These sheets stack up to the core of a small motor whose rotor turns round the outside.

- Rotor: 28 magnets on a 61.6 mm bore, 10 mm long; the stack should match that length.
- Seat: an aluminium tube, 48.4 mm outside, with one round-bottomed key groove of 1.5 mm radius, centred 25.15 mm from the axis. The stack is bonded there, and its heat leaves that way.
- Winding: 24 coils, one on each tooth, of 15 turns of 0.55 mm wire in three layers of five. The core gets a 0.15 mm insulating coat first. The wire is wound in place, from outside.
- The field alternates at about 570 Hz at rated speed.
- Peak torque on the stack: 2.2 N m.
- 145,000 sheets a year.

At 570 Hz eddy losses count, and they grow with the square of the sheet's thickness; 0.5 mm sheet would have twice those of 0.35. So it is M270-35A, 0.35 mm thick, and 29 sheets make 10.15 mm. At 145,000 a year a progressive die pays. Bonding varnish insulates the sheets and holds the stack.

The rim is 61 mm, which leaves an air gap of 0.3 mm. The bore of 48.5 mm slips over the tube, with a round nose 0.55 mm high for the groove. It sits under a tooth, where the metal is deepest.

Each coil side is 3 × 0.55 + 0.15 = 1.8 mm thick. With teeth 2.8 mm wide, the slot is about 4 mm wide at its bottom and takes two sides. Some 1.5 mm of iron remains behind it. The teeth spread into shoes at the rim to gather the magnets' field, and the 1.6 mm mouths between them let the wire in.

CAD program (CadQuery, mm):

```python
"""Stator lamination."""

import math

import cadquery as cq

EDGE = 0.2
SLOTS = 24
STATOR_D = 61
STATOR_BORE = 48.5
SHEET_T = 0.35
TOOTH_W, TOOTH_ROOT, TOOTH_NECK, SHOE_R, SLOT_MOUTH, SLOT_CORNER = 2.8, 25.8, 29.5, 30, 1.6, 0.3
NOSE_D, NOSE_H, NOSE_PLAY = 3, 0.6, 0.05  # the key in the stator's bore
NOSE_AT = STATOR_BORE / 2 - NOSE_H + NOSE_D / 2


def slot_outline():
    """One winding slot about +x, out past the stator's rim: (x, y, corner radius)."""
    c, s = math.cos(math.pi / SLOTS), math.sin(math.pi / SLOTS)
    side = [(r * c + TOOTH_W / 2 * s, r * s - TOOTH_W / 2 * c) for r in (TOOTH_ROOT, TOOTH_NECK)]
    half = [(x, y, SLOT_CORNER) for x, y in side] + [(SHOE_R, SLOT_MOUTH / 2, EDGE), (STATOR_D / 2 + 0.6, SLOT_MOUTH / 2, EDGE)]
    return [(x, -y, r) for x, y, r in half] + half[::-1]


slot = cq.Workplane("XY").polyline([(x, y) for x, y, _ in slot_outline()]).close().extrude(SHEET_T)
for x, y, radius in slot_outline():
    slot = slot.edges(cq.selectors.NearestToPointSelector((x, y, SHEET_T / 2))).fillet(radius)
slots = cq.Workplane("XY").polarArray(0, 180 / SLOTS, 360, SLOTS).eachpoint(slot.val())

nose = cq.Workplane("XY").center(NOSE_AT, 0).circle(NOSE_D / 2 - NOSE_PLAY).extrude(SHEET_T)
sheet = (
    cq.Workplane("XY")
    .circle(STATOR_D / 2)
    .circle(STATOR_BORE / 2)
    .extrude(SHEET_T)
    .union(nose)
    .cut(slots)
)

result = sheet
```
